Four of these rollers lead a thin cover tape, 9.3 mm wide, from its roll to the hot sealing blades of a packing machine, one of them on a swinging lever that keeps the tape taut. Each turns freely on a steel pin with a shoulder 5.96 mm thick and 45 mm long, between the face that the pin is screwed to and its 10 mm head; measured from that face the tape runs between 24.5 and 34 mm on the lever and between 30.5 and 40 mm at the other three places. The tape pulls with up to 1.7 N, so a roller carries 3.4 N at most, it moves in short steps without any greasing, and 100 machines a year take 400 rollers.

The tape lies at two different distances from the pins' seats, so a plain roller over the whole pin serves all four places. At 44.4 mm it leaves 0.6 mm of end play. A short roller of the tape's width would wander along the pin or need spacers.

With 3.4 N at most, a drilled bore is bearing enough: at three places the tape runs near the pin's head, so only about the outer 28 mm of the bore carry the load, and even the peak at that end, 2 x 3.4 / (6 x 28) = 0.04 N/mm², hardly wears it. The bore's 6.1 mm leave 0.14 mm of play, so no bush or ball bearing is needed. The outside is 14 mm, which leaves a wall of almost 4 mm.

Brass C360 cuts fast and clean, which counts at 400 a year, and the rollers come off the lathe from bar, turned, drilled and chamfered in one clamping. Nickel plating keeps the surface from tarnishing and marking the clear tape.

The model, in build123d:

```python
"""Cover roller."""

from build123d import *

ROLLER_PIN_L = 45


def outline(plane, points):
    """A sketch through the points; a third number rounds that corner."""
    with BuildSketch(plane) as sketch:
        Polygon(*[point[:2] for point in points], align=None)
        for point in points:
            if len(point) > 2 and point[2]:
                fillet(sketch.vertices().sort_by_distance((*point[:2], 0))[0], point[2])
    return sketch.sketch


def revolved(points, mode=Mode.ADD):
    """Revolves an outline of (radius, z) about z."""
    add(revolve(outline(Plane.XZ, points), Axis.Z, mode=Mode.PRIVATE), mode=mode)


def stepped(start, steps, edge=0.5):
    """A turned piece along z from start, by steps of (diameter, z at its end), chamfered at both ends."""
    points, z = [], start
    for d, end in steps:
        points += [(d / 2, z), (d / 2, end)]
        z = end
    first, last = points[0][0], points[-1][0]
    revolved([(0, start), (first - edge, start), (first, start + edge), *points[1:-1], (last, z - edge), (last - edge, z), (0, z)])


with BuildPart() as roller:
    stepped(0.3, [(14, ROLLER_PIN_L - 0.3)])
    Hole(3.05)

result = roller.part
```
